A spraying drone's tank hangs between its four legs, and one bracket on each leg carries a corner. The leg is a plain 17.5 mm aluminium tube, leaning 21 degrees from vertical so that its top is further inboard. Take as datum a point on the leg's axis. The tank's flat ledge lies 22.8 mm below it, and a vertical M5 bolt comes up through the ledge 18.6 mm inboard. Its lock nut, 8 mm across flats, can't be reached with a spanner once the tank is in. Tanks vary by 1% in size, so the height must be adjustable at assembly. A hard landing pulls each bolt down with 120 N. Annual quantity: 8,000; exposed to spray and washing.

The tank's size varies, so the bracket clamps the plain leg by friction and can slide to suit. Its barrel is 38 mm long and slit along its whole length, with two M3 pinch bolts 20 mm apart. Along the leg the load is 120 x cos 21° = 112 N, which two M3 bolts hold easily by friction.

An 18 mm wide block reaches inboard to the bolt and ends in a level foot, 4 mm thick. A window above the foot is 8.2 mm wide, so it traps the nut by its flats; the bolt is tightened from below with one key. The offset load makes 120 x 18.6 = 2.2 N m, which the long barrel takes.

It is moulded in PA6-GF30. Two more windows core the block so that it cools evenly. Side cores form the bore and the foot, and the bolt's hole, square to the mould's pull, is drilled afterwards.

The part in FreeCAD (millimetres):

```python
"""Tank bracket."""

import math
import FreeCAD as App
import Part
from FreeCAD import Vector

INCH = 25.4
X = Vector(1, 0, 0)
Y = Vector(0, 1, 0)
Z = Vector(0, 0, 1)
XZ = App.Placement(Vector(), App.Rotation(X, 90))
DRAFT = 1
LEAD_IN = 0.5
M3_CLEAR = 3.4
M5_CLEAR = 5.5
LEG_D = 11 / 16 * INCH
LEG_SPLAY = 21
SKID_X = 252
CUSHION_D = 30
SKID_Z = CUSHION_D / 2
CLAMP_D, CLAMP_BORE, CLAMP_SLIT, CLAMP_LUG_X, CLAMP_LUG_HALF = 23, LEG_D + 0.2, 1.8, 16, 4.8
FOOT_T = 4
BRACKET_AT, BRACKET_HALF, BRACKET_LUGS = 244, 9, (-10, 10)
TANK_BOLT_X = 146
LEDGE_Z = 220


def rectangle(x0, x1, y0, y1):
    return [(x0, y0), (x1, y0), (x1, y1), (x0, y1)]


def inset(points, by):
    """An anticlockwise outline, moved inward."""
    points = [Vector(x, y, 0) for x, y in points]
    moved = []
    for before, here, after in zip(points[-1:] + points[:-1], points, points[1:] + points[:1]):
        a, b = (Z.cross(q - p).normalize() for p, q in ((before, here), (here, after)))
        corner = here + (a + b) * (by / (1 + a.dot(b)))
        moved.append((corner.x, corner.y))
    return moved


def prism(points, levels, plane=App.Placement()):
    """A drafted prism on an outline; levels are (height, inset)."""
    rows = [[plane.multVec(Vector(x, y, z)) for x, y in inset(points, by)] for z, by in levels]
    sides = [[low[k - 1], low[k], high[k], high[k - 1]] for low, high in zip(rows, rows[1:]) for k in range(len(points))]
    faces = [Part.Face(Part.makePolygon(corners + corners[:1])) for corners in [rows[0], *sides, rows[-1]]]
    return Part.makeSolid(Part.Shell(faces))


LEG_SEAT = App.Placement(Vector(), App.Rotation(Y, -LEG_SPLAY))
LEG_UP = LEG_SEAT.Rotation.multVec(Z)
BRACKET_X = SKID_X + LEG_UP.x * BRACKET_AT
BRACKET_Z = SKID_Z + LEG_UP.z * BRACKET_AT


def clamp_lug(lug):
    """A drafted lug, widest at the slit, with a round end about its pinch bolt."""
    r = 9 / 2
    r_end = r - CLAMP_LUG_HALF * math.tan(math.radians(DRAFT))
    section = [(-CLAMP_LUG_HALF, r_end), (0, r), (CLAMP_LUG_HALF, r_end)]
    upper = [Vector(CLAMP_LUG_X, y, lug + h) for y, h in section]
    lower = [Vector(CLAMP_LUG_X, y, lug - h) for y, h in reversed(section)]
    root = Part.Face(Part.makePolygon(upper + lower + upper[:1])).extrude(Vector(-8, 0, 0))
    start = Vector(CLAMP_LUG_X, -CLAMP_LUG_HALF, lug)
    end = Vector(CLAMP_LUG_X, CLAMP_LUG_HALF, lug)
    half = Part.Face(Part.makePolygon([start] + upper + [end, start]))
    tip = half.revolve(Vector(CLAMP_LUG_X, 0, lug), Y, 180)
    return root.fuse(tip).removeSplitter()


def clamp_barrel(seat, low, high, *lugs):
    """A barrel along the seat's z, with a lug for each pinch bolt on its +x side."""
    barrel = Part.makeCylinder(CLAMP_D / 2, high - low, Vector(0, 0, low))
    barrel = barrel.multiFuse([clamp_lug(lug) for lug in lugs]).removeSplitter()
    return barrel.transformed(seat.toMatrix())


def clamp_slit(mouth, end):
    return prism(rectangle(0, CLAMP_D, -CLAMP_SLIT / 2, CLAMP_SLIT / 2), [(end, 0.15), (mouth, -0.25)])


def clamp_bore(seat, mouth, floor, slit_to, *lugs):
    """The tools that cut the bore down from its mouth, the slit and the pinch bolts' holes."""
    tools = [
        Part.makeCylinder(CLAMP_BORE / 2, mouth - floor, Vector(0, 0, floor)),
        Part.makeCone(CLAMP_BORE / 2, CLAMP_BORE / 2 + LEAD_IN, LEAD_IN, Vector(0, 0, mouth - LEAD_IN)),
        clamp_slit(mouth, slit_to),
    ]
    tools += [Part.makeCylinder(M3_CLEAR / 2, CLAMP_D, Vector(CLAMP_LUG_X, -CLAMP_D / 2, lug), Y) for lug in lugs]
    return [tool.transformed(seat.toMatrix()) for tool in tools]


LOCK_NUTS = {3: (5.5, 2.4, 4), 4: (7, 3.2, 5), 5: (8, 4.7, 6.2)}  # across flats, hexagon's height, whole height
drilled = True

x, z, flats = TANK_BOLT_X - BRACKET_X, LEDGE_Z - BRACKET_Z, LOCK_NUTS[5][0] / 2 + 0.1
drafted = lambda by: [(-BRACKET_HALF, by), (0, 0), (BRACKET_HALF, by)]

bracket = prism([(x - 7, z - 1), (-4, z - 1), (-1, -14), (-11, 8), (-16, 8), (x - 7, -7)], drafted(0.16), XZ)
bracket = bracket.common(Part.makeBox(60, 60, 60, Vector(-40, -30, z)))
# The first window keeps the nut from turning; the others core the block
windows = [
    rectangle(x - flats, x + flats, z + FOOT_T, z + 13),
    [(x - 3, z + 15.6), (-10, z + 15.6), (-15, 3.5)],
    [(x + 7, z + FOOT_T), (-5.5, z + FOOT_T), (-9, z + 13), (x + 7, z + 13)],
]
for window in windows:
    bracket = bracket.cut(prism(window, drafted(-0.1), XZ))
bracket = bracket.fuse(clamp_barrel(LEG_SEAT, -19, 19, *BRACKET_LUGS)).removeSplitter()
for tool in clamp_bore(LEG_SEAT, 19, -26, -20, *BRACKET_LUGS):
    bracket = bracket.cut(tool)
if drilled:
    bracket = bracket.cut(Part.makeCylinder(M5_CLEAR / 2, FOOT_T + 1, Vector(x, 0, z)))

result = bracket.removeSplitter()
Part.show(result)
```
